On a robot's elbow, one half of the cover has to fit between parts that turn on three sides. Taking the elbow's axis (y, towards this half) and the arm's centreline (z, towards the forearm) as datum, a fixed 55 mm tube from z = −165 to −74 can carry it, and then widens to a 66 mm foot that ends at z = −33.5; the joint's 82 mm ring reaches y = 43.5 and its 54 mm end cover y = 59.5, with three 3 mm leads bent across from the ring to the cover; the other half meets it at y = 0; and the upper arm's cover, 53 mm in radius, ends at z = −93 and turns. The forearm's cheek sweeps ±120° in the plane y = 48, and when folded the edges of the web behind it come within 38.5 mm of the centreline, from z = −70 to −29. Only knocks load it, and the yearly need is 100.

Clearances shape this piece. Its side is a flat disc at y = 47, 1 mm from the sweeping cheek, and beyond a radius of 77 mm it rises in a cone to the full width. The wall is 2.5 mm thick, but where the opening meets the elbow's rounded end it would taper to less than 1 mm at y = 47 and could chip. So the rim ahead of z = −30 is cut back to y = 44, where it is still some 1.8 mm thick. An 84 mm opening leaves 1 mm round the joint's ring and lets the end cover and its leads stand through.

Between z = −71 and −29 the shell narrows to 36.5 mm each side of the centreline, so the folded forearm passes with some 2 mm to spare along the whole of its edges. A waist from z = −64 to −46 alone would leave 0.6 mm at z = −29 and only 0.2 mm at z = −70, less than print and paint can vary, so it could rub. The other half runs between the same edges, and its designer is asked for the same waist; without it that half could rub, and would stand over 3 mm proud of this one at the seam. The shell begins at z = −92, 1 mm from the upper arm's cover.

Two 4 mm ribs, bored to 55 mm, grip the tube at z = −86 and −76. Beside them, four 2.2 mm holes take thread-forming screws from the other half.

A dished, ribbed shell like this would need a costly mould, so 100 a year are printed in PA12 powder and painted.

CAD program (CadQuery, mm):

```python
"""Elbow inner shell."""

import math
import cadquery as cq

SEAM = 0.3  # half the gap between two covers
JOINT_OD = 82
PILOT_D = 2.2
TUBE_WALL = 3
SHELL_WALL, RIB_T, BOSS_D = 2.5, 4, 9
# The waist is as long as the folded forearm's edges
ELBOW_ROWS = ((-92, 51, 52, 2), (-80, 43.5, 53, 2.4), (-71, 36.5, 56, 3), (-46, 36.5, 58, 4.2), (-29, 36.5, 58, 5), (-18, 43, 58, 5), (0, 46.5, 58, 5))
ELBOW_SIDE = 47
ELBOW_RECESS = (77, 94)
ELBOW_RIM = (44, -30)  # y of the rim round the elbow's end, and the z where it starts
Y = cq.Vector(0, 1, 0)


def sin(a):
    return math.sin(math.radians(a))


def cos(a):
    return math.cos(math.radians(a))


def block(xs, ys, zs):
    size = [b - a for a, b in (xs, ys, zs)]
    return cq.Workplane("XY", origin=(xs[0], ys[0], zs[0])).box(*size, centered=False)


def half_oval(s, a, b, n, base):
    """Half a section across the arm at s: a deep, b wide, n 2 for an ellipse and more for a fuller one."""
    fine = [cq.Vector(a * math.copysign(abs(cos(t / 2)) ** (2 / n), cos(t / 2)), base + (b - base) * abs(sin(t / 2)) ** (2 / n) * (0 < t < 360), s) for t in range(361)]
    run = [0]
    for p, q in zip(fine, fine[1:]):
        run.append(run[-1] + (q - p).Length)
    points = [fine[0]]
    for k in range(1, 14):
        d = run[-1] * k / 14
        i = sum(r <= d for r in run) - 1
        points.append(fine[i] + (fine[i + 1] - fine[i]) * ((d - run[i]) / (run[i + 1] - run[i])))
    points.append(fine[-1])
    curve = cq.Edge.makeSpline(points, tangents=[Y * (run[-1] / 14), Y * (-run[-1] / 14)], parameters=list(range(15)), scale=False)
    return cq.Wire.assembleEdges([curve, cq.Edge.makeLine(points[-1], points[0])])


def even(rows, count=26):
    """Rows at even steps, on curves through the given ones that never overshoot."""
    steps = [math.hypot(b[0] - a[0], max(abs(b[1] - a[1]), abs(b[2] - a[2]))) for a, b in zip(rows, rows[1:])]
    rates = [[(v - u) / h for u, v in zip(a, b)] for a, b, h in zip(rows, rows[1:], steps)]
    slopes = [rates[0], *([2 * p * q / (p + q) if p * q > 0 else 0 for p, q in zip(a, b)] for a, b in zip(rates, rates[1:])), rates[-1]]
    out = []
    for i in range(count):
        s, k = i * sum(steps) / (count - 1), 0
        while k < len(steps) - 1 and s > steps[k]:
            s, k = s - steps[k], k + 1
        t, h = s / steps[k], steps[k]
        out.append([(1 + 2 * t) * (1 - t) ** 2 * a + t * (1 - t) ** 2 * h * p + t * t * (3 - 2 * t) * b + t * t * (t - 1) * h * q for a, b, p, q in zip(rows[k], rows[k + 1], slopes[k], slopes[k + 1])])
    return out


def limb(rows, wall=0):
    """The +y half of a limb lofted along z, closed round the joint at 0. With a wall: the room inside."""
    def lean(k, i):
        a, b = rows[max(k - 1, 0)], rows[min(k + 1, len(rows) - 1)]
        return math.hypot(1, (b[i] - a[i]) / (b[0] - a[0])) if rows[k][0] else 1

    laid = [(s, a - wall * lean(k, 1), b - wall * lean(k, 2), n) for k, (s, a, b, n) in enumerate(rows)]
    s, a, b, n = laid[0]
    laid[0] = (s - bool(wall), a, b, n)
    s, a, b, n = laid[-1]
    laid += [(a * sin(t), a * cos(t), b * (1 - sin(t) ** n) ** (1 / n), n) for t in range(12, 85, 12)]
    return cq.Workplane(obj=cq.Solid.makeLoft([half_oval(*row, -bool(wall)) for row in even(laid)]))


# the diameter that the ribs close on, where they stand, how far out their screws are
CORE_D, RIBS, SCREW_X = 49 + 2 * TUBE_WALL, (-86, -76), 33
SCREWS = [(s * SCREW_X, z) for z in RIBS for s in (1, -1)]


def about_y(points):
    """A solid of revolution about the bending axis, from radius and y."""
    return cq.Workplane("XY").polyline(points).close().revolve(360, (0, 0, 0), (0, 1, 0))


near, far = ELBOW_RECESS
room_recess, recess = [about_y([(0, ELBOW_SIDE - w), (near, ELBOW_SIDE - w), (far, 59 - w), (far, 70), (0, 70)]) for w in (SHELL_WALL, 0)]
opening = cq.Workplane("XZ", origin=(0, 38, 0)).circle(JOINT_OD / 2 + 1).extrude(-22)
# above this the wall beside the opening would taper to a sharp edge
rim = block((-90, 90), (ELBOW_RIM[0], 70), (ELBOW_RIM[1], 90))

# The limb's room, with two ribs and four screw bosses left standing
room = limb(ELBOW_ROWS, SHELL_WALL)
for z in RIBS:
    room = room.cut(cq.Workplane("XY", origin=(0, 0, z - RIB_T / 2)).circle(85).circle(CORE_D / 2).extrude(RIB_T))
bosses = cq.Workplane("XZ", origin=(0, -2, 0)).pushPoints(SCREWS).circle(BOSS_D / 2).extrude(-90)
room = room.cut(bosses).cut(room_recess)

pilots = cq.Workplane("XZ").pushPoints(SCREWS).circle(PILOT_D / 2).extrude(-11)

result = (
    limb(ELBOW_ROWS)
    .cut(room)
    .cut(recess)
    .cut(opening)
    .cut(rim)
    .cut(block((-90, 90), (-1, SEAM), (-300, 300)))  # the screws draw the halves onto the core
    .cut(pilots)
)
```
